A mower's engine and cutting head share one cradle, which tips through 13.5 degrees about a cross shaft. The part wanted here is the cradle's bearing body on that shaft.

Distances are from the machine's middle:
- Chassis walls: inner faces at ±294 mm. The shaft is 25 mm thick, fixed in the walls, and is pushed through from one side at assembly.
- Cradle arms, two 8 mm plates, occupy 236 to 244 mm on each side and are joined permanently to this part. Their holes can be cut to suit it.
- Bushes: flanged sintered bronze, 25 x 32 mm, 25 mm long over all, with a flange 39 mm wide and 3.5 mm thick that runs against the wall.
- Load: up to 5 kN radially at each bush. Slow movement, dust and wet grass.
- Some side play is needed for paint and weld tolerance.

Quantity: 300 a year.

The two bushes must stay in line while the arms are welded on, so a single tube from wall to wall carries both. It is S235, which welds readily to the arms, and turned so that both seats share one axis.

The length is 579 mm. With a 3.5 mm flange at each end that makes 586 mm between walls 588 mm apart: 1 mm of play a side.

The tube is 42 mm outside and 30 mm inside. The bore clears the shaft by 2.5 mm all round, so the shaft bears only in the bushes and slides through easily. Each end is opened to 32 mm for 25 mm; the bush fills 21.5 mm of this and seats on its flange.

Beyond the arms the tube is a short cantilever. 5 kN x 40 mm / 5380 mm³ gives 37 MPa at the arm, so welds and tube are lightly stressed.

CAD program (FreeCAD, mm):

```python
"""Pivot tube."""

import FreeCAD as App
import Part
from FreeCAD import Vector

LEAD_IN = 0.5
WALL_X = 294
PIVOT_TUBE_D = 42
PIVOT_TUBE_BORE = 30
BUSH_D = 32
BUSH_L = 25
BUSH_FLANGE_T = 3.5
PIVOT_TUBE_L = 2 * (WALL_X - BUSH_FLANGE_T - 1)

end, seat = PIVOT_TUBE_L / 2, PIVOT_TUBE_L / 2 - BUSH_L

tube = Part.makeCylinder(PIVOT_TUBE_D / 2, PIVOT_TUBE_L, Vector(0, 0, -end))
tube = tube.cut(Part.makeCylinder(PIVOT_TUBE_BORE / 2, PIVOT_TUBE_L, Vector(0, 0, -end)))
for z in (-end, seat):
    tube = tube.cut(Part.makeCylinder(BUSH_D / 2, BUSH_L, Vector(0, 0, z)))

# Inner and outer rims of both end faces
rims = [e for e in tube.Edges if abs(abs(e.CenterOfMass.z) - end) < 1e-4]
result = tube.makeChamfer(LEAD_IN, rims)
Part.show(result)
```
